Spatter from a welding table must not reach the rail and pleated bellows on top of the machine's base, 2,960 mm long. The guard mounts on the base beam's outer face. Measured from that face and the beam's top, the bellows' edge lies 6 mm inside and reaches 77 mm up; the moving carriage's edge lies 20 mm inside, with its top at 79 mm. Neither may be touched. At each end of the base a fixed plate, its edge also 6 mm inside, stands 80 mm high. M5 threads lie 20 mm below the top, in three groups of three, 420 mm apart within a group; the groups' centres are 986.7 mm apart. The shop can't fold anything longer than 1 m. With 60 machines a year, the whole length has to be covered on each.

A plain upright wall would stop spatter from the side but let it fall onto the bellows' edge, so I fold the top inwards. The guard is an angle of 2 mm DC01, cut by laser and bent once with a 2 mm inside radius.

It stands 113 mm high, from 30 mm below the beam's top to 83 mm above. Its lip measures 18 mm from the guard's own outer face, and so reaches 16 mm inside the beam's. That laps the bellows by 10 mm, with 4 mm of air above them and 1 mm above the end plates, and stops 4 mm short of the carriage.

The lip alone doesn't meet the whole need. Spatter that flies over the guard would still land on the bellows' top, 308 mm of their 318 mm width, and no fixed lip can roof that, as the column that stands on the carriage runs there. So I ask the bellows' designer for a separate cover on top of them, over their whole length and the full 318 mm, of 0.5 mm cloth that withstands molten spatter. It is pleated like the bellows, fastened to their folds, and can be changed alone when it is burnt. Spatter then lands on the cover, and reaches neither the bellows nor the rail. The cover takes 0.5 mm of the 4 mm of air under the lip, which leaves 3.5 mm. It also thickens every fold, and a carriage pressed hard against its end buffer leaves the bellows only 130 mm of length, so bellows and cover together must close to that. The model below has only the guard and still lacks the cover; until that is fitted, spatter still lands on the bellows, and for them the need stays unmet.

Three pieces of 986 mm fit the 1 m folding limit and leave under 1 mm between neighbours. Each has three 6.6 mm holes for M5 screws, so the welded beam's errors are taken up, and one damaged length can be changed alone.

The part in FreeCAD (millimetres):

```python
"""Side guard. x = 0 is the beam's outer face, with +x outwards; z = 0 is the screw line, 20 below the beam's top.
GUARD_LOW, GUARD_TOP and GUARD_SCREW_Z are heights above the floor, where the beam's top is at 820."""

import math
import FreeCAD as App
import Part
from FreeCAD import Vector

CLEAR = {3: 3.4, 4: 4.5, 5: 5.5, 6: 6.6, 8: 9, 10: 11, 12: 13.5}
SHEET = 2
BASE_L = 2960
GUARDS, GUARD_LOW, GUARD_TOP, GUARD_LIP, GUARD_SCREW_Z = 3, 790, 903, 18, 800  # three lengths for the press brake
GUARD_L = BASE_L / GUARDS


def row(count, pitch, middle=0):
    return [middle + (k - (count - 1) / 2) * pitch for k in range(count)]


def folded(y, low, top, lip_end, t):
    """The section of a bent sheet, with an inside radius of one thickness."""
    bend = Vector(-t, y, top - 2 * t)

    def on_bend(r, angle):
        a = math.radians(angle)
        return bend + Vector(r * math.cos(a), 0, r * math.sin(a))

    outer = [on_bend(2 * t, a) for a in (0, 45, 90)]
    inner = [on_bend(t, a) for a in (90, 45, 0)]
    lip = [Vector(lip_end, y, top), Vector(lip_end, y, top - t)]
    foot = [Vector(0, y, low), Vector(t, y, low)]
    edges = [
        Part.LineSegment(foot[1], outer[0]).toShape(),
        Part.Arc(*outer).toShape(),
        Part.LineSegment(outer[2], lip[0]).toShape(),
        Part.LineSegment(lip[0], lip[1]).toShape(),
        Part.LineSegment(lip[1], inner[0]).toShape(),
        Part.Arc(*inner).toShape(),
        Part.LineSegment(inner[2], foot[0]).toShape(),
        Part.LineSegment(foot[0], foot[1]).toShape(),
    ]
    return Part.Face(Part.Wire(edges))


GUARD_HOLE_YS = row(3, 420)

length = math.floor(GUARD_L)
top = GUARD_TOP - GUARD_SCREW_Z
section = folded(-length / 2, GUARD_LOW - GUARD_SCREW_Z, top, SHEET - GUARD_LIP, SHEET)
guard = section.extrude(Vector(0, length, 0))
holes = [Part.makeCylinder(CLEAR[6] / 2, SHEET + 2, Vector(-1, y, 0), Vector(1, 0, 0)) for y in GUARD_HOLE_YS]
guard = guard.cut(holes)

result = guard
Part.show(result)
```
